A pan-tilt camera stands at the front of a rover's deck, with a small video adapter behind it. This part goes between them and the deck, keeps the camera from twisting round, and gives the adapter its place.

All positions in mm from the camera's pan axis, backwards positive:

- Camera base: flat below, 100 wide, from 60 back to 27 in front at its corners. It has a 1/4-20 socket at 15, 6.5 deep, and a hole for a 4 mm pin at 40.
- Deck: 3 thick, with a 7 mm hole at 15 and a 4.4 mm hole at 40.
- The camera's screw comes from below and reaches 11.1 above the deck's underside.
- Adapter: 38 long, 28 wide, its middle at 82 and 35 to the right; it is stuck down.
- Panning twists the base with up to 0.13 N m; the camera weighs 0.4 kg.
- In plain view; 200 a year.

One tripod screw holds the camera, and a single screw can't stop it from turning. A 4 mm pin, 25 mm from the screw, does: 0.13 N m over 25 mm is only 5 N. The plate holds the pin in a hole reamed to 3.98 mm for a press fit. The pin reaches down into the deck and up into the camera, so it locks all three.

The plate is 3 mm 5052. With the deck that makes 6 mm under the camera, so 5.1 mm of the screw enters the 6.5 mm socket. Without the plate, the screw would bottom before it clamped.

It is 100 mm wide like the base and starts at the base's front corners. It runs 130 mm back, 43 mm beyond the camera, which gives the adapter a seat. The camera's screw clamps it, so it needs no others. As it is seen, it is tumbled and anodised after laser cutting, with 4 mm corners.

The model, in CadQuery:

```python
"""Camera plate. Origin on the pan axis, at the top of the deck; x points forward, so places behind the axis are negative here."""

import cadquery as cq

PLATE = 3
PRESS = 0.01
BASE_CORNER = 27
BASE_W = 100
PLATE_BACK = -103
TRIPOD_X = -15
TRIPOD_D = 7
CAMERA_PIN_X = -40
CAMERA_PIN_D = 4

plate = (
    cq.Workplane("XY")
    .center((PLATE_BACK + BASE_CORNER) / 2, 0)
    .rect(BASE_CORNER - PLATE_BACK, BASE_W)
    .extrude(PLATE)
    .edges("|Z")
    .fillet(4)
)
for x, d in ((TRIPOD_X, TRIPOD_D), (CAMERA_PIN_X, CAMERA_PIN_D - 2 * PRESS)):
    plate = plate.cut(cq.Workplane("XY").center(x, 0).circle(d / 2).extrude(PLATE))

result = plate
```
